- The front half of a toy robot's head, which must look like metal and must not turn on the body.
- Datum: the head's centre on the seam plane; x sideways, y up, z forward.
- Back half: meets it at z = 0. Its rim is a 31.5 mm radius above the centre and a bowl 17 mm deep below. Out of these stand a swelling on top, 19 mm wide and 0.6 mm high; ear bosses 20.6 mm high about y = 3.5, flat at x = ±30.5; cheeks 60.6 mm wide down to y = −15; a collar 38 mm wide down to y = −17.5; and a round neck 29 mm wide down to y = −24.5.
- Torso: top face at y = −24.5, wall 1.8 mm thick. Its opening is 19.2 mm wide and reaches z = 8.6; the torso closes round the neck from front and back.
- Eye plate: front face at z = 9.5. Two 2.6 mm tapping screws come through it from behind at (±14, 1) and reach z = 16.4.
- Visor: a clear dome behind the wall, to be seen over 53 mm of width, from y = 7 to 24.5.
- Ear caps: 9 mm square spigots at (±30.5, 3.5).
- Gold trim: 3 mm pegs on top, at 0 and ±43 degrees.
- Four 0.9 mm wires pass through the neck.
- Handled and dropped by children; 100,000 a year.

A thin decorated half shell at this volume is an injection moulding. ABS stands knocks and takes vacuum metallising. The wall is 1.8 mm, but 3 mm under the mask, whose inside is not hollowed to match; only the chin's panels are thinner there, at about 2 mm. The 3 mm part cools nearly three times as slowly, and the moulding cycle must allow for it. It may also sink, which metallising shows, so the gate belongs at the window's lower edge, where it keeps the thick part packed.

Below y = −24.5 the neck is a rectangle, 19 mm wide and 17 mm deep over both halves, so the torso's opening keys it. A flange 2.5 mm wider on each side hooks under the torso wall with 0.15 mm of slack, and no screw is needed there. The neck's inside is 15.4 mm wide for the wires.

Two 5.5 mm bosses end at z = 9.5, where the eye plate rests on them. Their 2.1 mm pilots give the screws nearly 7 mm of hold.

The visor's window widens outward by 1 degree, so the mould's cavity can form it without a slide. Notches for the ears, neck and trim pegs all lie on the seam, and so come free as the mould opens. A mask raised by 1.2 mm frames the face, with three sunk panels in the chin.

CAD program (build123d, mm):

```python
"""Helmet front."""

import math
from functools import cache
from build123d import *

WALL = 1.8
DRAFT = 1.0
BORE_DRAFT = 0.6
SHUT_DRAFT = 3  # on the sides of notches, along which the halves of a mould shut on each other
BOND = 0.05  # the gap that cement fills
SLACK = 0.15
PILOT_D = 2.1
BOSS_D = 5.5
HEAD_Z = 185
HELMET_R, HELMET_DEPTH, HELMET_BOWL = 31.5, 25, 17
MASK_W, MASK_PROUD, BROW_TOP, CHIN_LOW = 58, 1.2, 26.5, -14
BAND_TOP, BAND_LOW = 7, -4
VISOR_W = 53
VISOR_TOP = 24.5
CHIN_RIB_X, CHIN_GROOVES = 9, (-7, -10)
COLLAR_R, COLLAR_LOW, NECK_R = 19, -17.5, 14.5
NECK_W, NECK_DEPTH, NECK_FLANGE = 19, 8.5, 2.5  # the rectangular spigot that keys the head; its depth is that of one half
EAR_Y = 3.5
EAR_X = 30.5
EAR_D = 20
EAR_TIP = 9
CHEEK_LOW = -15
CHEEK_DEPTH = 6
BUMP_ANGLE = 43
PLINTH_H = 0.6
TRIM_PEG_D = 3
EYE_PLATE_Z = 9.5
HEAD_SCREWS = [(-14, 1), (14, 1)]
TORSO_TOP = 160.5


def tan(degrees):
    return math.tan(math.radians(degrees))


def post(x, y, start, end, d, draft=BORE_DRAFT):
    """A round post or pin along Z, d across at its start; it narrows toward its end, or widens if draft is negative."""
    plane = Plane((x, y, start), x_dir=(1, 0, 0), z_dir=(0, 0, end - start))
    length = abs(end - start)
    return Solid.make_cone(d / 2, d / 2 - length * tan(draft), length, plane) if draft else Solid.make_cylinder(d / 2, length, plane)


def drafted(outline, start, end, draft=DRAFT):
    """An outline of lines and arcs, true to size at Z = start and extruded to Z = end; it narrows by draft."""
    solid = Solid.extrude(outline.face().moved(Pos(0, 0, start)), (0, 0, end - start))
    sides = [face for face in solid.faces() if abs(face.normal_at().Z) < 0.5]
    return solid.draft(sides, Plane((0, 0, start), z_dir=(0, 0, end - start)), draft) if draft else solid


def polygon(corners, radius=0):
    if sum(a[0] * b[1] - a[1] * b[0] for a, b in zip(corners, corners[1:] + corners[:1])) < 0:
        corners = corners[::-1]
    with BuildSketch() as outline:
        Polygon(*corners, align=None)
        if radius:
            fillet(outline.vertices(), radius)
    return outline.sketch


def rounded(solid, radius, top):
    """The solid with a radius round its top face, or round its bottom face."""
    return solid.fillet(radius, solid.faces().sort_by(Axis.Z)[-1 if top else 0].edges())


def block(x0, x1, y0, y1, start, end, radius=0, draft=DRAFT, edge=0):
    """A pad, rib or pocket along Z, with corners of that radius; edge rounds its far end."""
    solid = drafted(polygon([(x0, y0), (x1, y0), (x1, y1), (x0, y1)], radius), start, end, draft)
    return rounded(solid, edge, end > start) if edge else solid


def turned(profile):
    """A solid of revolution about Z, from corners (radius, height)."""
    with BuildPart() as body:
        with BuildSketch(Plane.XZ):
            add(polygon(profile))
        revolve(axis=Axis.Z)
    return body.part


def half_turned(profile):
    """The same about Y, and only what lies above the seam."""
    with BuildPart() as body:
        revolve(polygon(profile), Axis((0, 0, 0), (0, -1, 0)), 180)
    return body.part


def stretched(solid, x=1, y=1, z=1):
    return solid.transform_geometry(Matrix([[x, 0, 0, 0], [0, y, 0, 0], [0, 0, z, 0], [0, 0, 0, 1]]))


def clipped(solids, body):
    """Bosses and ribs, cut off where they leave a body above the seam."""
    with BuildPart() as room:
        Box(300, 400, 40, align=(Align.CENTER, Align.CENTER, Align.MAX))
        add(body)
    return [inside for solid in solids for inside in (solid & room.part).solids()]


def boss(x, y, tip):
    """A screw boss from its tip up into the shell."""
    return post(x, y, tip, 45, BOSS_D, -BORE_DRAFT)


def pilot(x, y, tip, end, d=PILOT_D, draft=BORE_DRAFT + 0.1):
    """A blind hole with a lead-in: a tapping screw's pilot, true to size 3 mm in, or without draft the seat of a pin."""
    depth = abs(end - tip)
    mouth, floor = (d / 2 + (3 - z) * tan(draft) for z in (0.3, depth))
    return turned([(0, -0.2), (mouth + 0.5, -0.2), (mouth, 0.3), (floor, depth), (0, depth)]).moved(
        Plane((x, y, tip), x_dir=(1, 0, 0), z_dir=(0, 0, end - tip)).location)


def keyed_neck(width, depth, flange, shoulder, way):
    """Half of a rectangular neck with a flange: it stands on the height shoulder and reaches through a wall upward (way 1) or downward."""
    under = shoulder + way * (WALL + SLACK)
    return [block(-width / 2, width / 2, *sorted((shoulder - way * 1.5, under + way * 1.2)), 0, depth, draft=SHUT_DRAFT),
            block(-width / 2 - flange, width / 2 + flange, *sorted((under, under + way * (WALL + 0.3))), 0, depth + flange)]


def neck_bore(width, depth, y):
    return block(-width / 2 + WALL, width / 2 - WALL, y - 6, y + 6, 0, depth - WALL, draft=SHUT_DRAFT)


@cache
def helmet_ball(grow=0):
    """Half of the bare helmet: round above, a shallow bowl below, and flatter from front to back."""
    r = HELMET_R + grow
    with BuildPart() as ball:
        with BuildSketch():
            with BuildLine():
                top = CenterArc((0, 0), r, 0, 90)
                bowl = EllipticalCenterArc((0, 0), r, HELMET_BOWL + grow, start_angle=270, arc_size=90)
                Line(top @ 1, bowl @ 0)
            make_face()
        revolve(axis=Axis((0, 0, 0), (0, -1, 0)), revolution_arc=180)
    return stretched(ball.part, z=(HELMET_DEPTH + grow) / r)


@cache
def helmet_body(grow=0):
    """The helmet with its collar, neck, ear bosses and cheek blocks."""
    seat = TORSO_TOP - HEAD_Z
    collar = [(0, -8), (COLLAR_R + grow + 0.6, -8), (COLLAR_R + grow, COLLAR_LOW - grow + 0.8),
              (COLLAR_R + grow - 1, COLLAR_LOW - grow), (0, COLLAR_LOW - grow - 3)]
    with BuildPart() as body:
        add(helmet_ball(grow))
        add(stretched(half_turned(collar), z=0.85))
        add(half_turned([(0, -12), (NECK_R + grow, -12), (NECK_R + grow, seat - 1), (0, seat - 1)]))
        with Locations((0, EAR_Y)):
            Cylinder(EAR_D / 2 + 0.3 + grow, 2 * EAR_X + 4, rotation=(0, 90, 0))
        add(block(0.2 - EAR_X - grow, EAR_X - 0.2 + grow, CHEEK_LOW - grow, 0, 0, CHEEK_DEPTH + grow, 2.5 + grow, 2))
        add(block(-EAR_X - grow, EAR_X + grow, seat - grow, 40, 0, 40), mode=Mode.INTERSECT)
    return body.part


def arch(width, top, low=BAND_TOP):
    """The visor's outline: an arc over a level chord."""
    with BuildSketch() as outline:
        with BuildLine():
            bow = ThreePointArc((width / 2, low), (0, top), (-width / 2, low))
            Line(bow @ 1, bow @ 0)
        make_face()
        fillet(outline.vertices(), 0.8)
    return outline.sketch


def face_outline(inset=0, top=None):
    """The raised mask: brow, band and chin; with top, the chin alone below that height."""
    half, low = MASK_W / 2 - inset, CHIN_LOW + inset
    with BuildSketch() as outline:
        with BuildLine():
            brow = ThreePointArc((half, BAND_TOP), (0, BROW_TOP), (-half, BAND_TOP))
            chin = ThreePointArc((-half, BAND_LOW - 3 + inset), (0, low), (half, BAND_LOW - 3 + inset))
            Line(brow @ 1, chin @ 0)
            Line(chin @ 1, brow @ 0)
        make_face()
        fillet(outline.vertices().group_by(Axis.Y)[0], 9 - inset)
        if top is not None:
            split(bisect_by=Plane.XZ.offset(-top))
    return outline.sketch


def visor_window():
    return drafted(arch(VISOR_W, VISOR_TOP), 4, 30, -DRAFT)


def trim_place(angle):
    """On the helmet's top, so many degrees to the side, with Z pointing out of it."""
    return Rot(0, 0, -angle) * Pos(0, HELMET_R, 0) * Rot(-90, 0, 0)


def helmet_notches():
    """What passes the helmet's seam: the neck's bore, the ears' spigots and the pegs of the trim."""
    half = EAR_TIP / 2 + BOND
    mouth = half * (1 + tan(SHUT_DRAFT))
    return [neck_bore(NECK_W, NECK_DEPTH, TORSO_TOP - HEAD_Z),
            *[block(x - 4, x + 4, EAR_Y - mouth, EAR_Y + mouth, 0, half, draft=SHUT_DRAFT) for x in (-EAR_X, EAR_X)],
            *[trim_place(a) * post(0, 0, -4, 3, TRIM_PEG_D + 2 * BOND, 0) for a in (-BUMP_ANGLE, 0, BUMP_ANGLE)]]


def helmet_neck():
    return keyed_neck(NECK_W, NECK_DEPTH, NECK_FLANGE, TORSO_TOP - HEAD_Z, -1)


def crown_plinth():
    """The low round swelling on which the crown piece sits."""
    with BuildPart() as plinth:
        add(post(0, 0, HELMET_R - 8, HELMET_R + 2, 21, 8).moved(Rot(-90, 0, 0)))
        add(helmet_ball(PLINTH_H), mode=Mode.INTERSECT)
    return plinth.part


with BuildPart() as mask:
    add(drafted(face_outline(), 0, 30))
    add(helmet_ball(MASK_PROUD), mode=Mode.INTERSECT)
with BuildPart() as chin:  # three sunk panels between two ribs
    add(drafted(face_outline(1.8, BAND_LOW), 5, 30, -DRAFT))
    add([block(x - 0.8, x + 0.8, -20, 0, 0, 31, draft=0.6) for x in (-CHIN_RIB_X, CHIN_RIB_X)], mode=Mode.SUBTRACT)
    add([block(-30, 30, y - 0.8, y + 0.8, 0, 31, draft=0.6) & helmet_ball(0.7) for y in CHIN_GROOVES], mode=Mode.SUBTRACT)
    add(helmet_ball(0.25), mode=Mode.SUBTRACT)
with BuildPart() as shell:
    add(helmet_body())
    add([mask.part, crown_plinth(), *helmet_neck()])
    add(chin.part, mode=Mode.SUBTRACT)
    add(helmet_body(-WALL), mode=Mode.SUBTRACT)
    add(clipped([boss(x, y, EYE_PLATE_Z) for x, y in HEAD_SCREWS], helmet_ball(-WALL / 2)))
    add([pilot(x, y, EYE_PLATE_Z, EYE_PLATE_Z + 11) for x, y in HEAD_SCREWS], mode=Mode.SUBTRACT)
    add([visor_window(), *helmet_notches()], mode=Mode.SUBTRACT)

result = shell.part
```
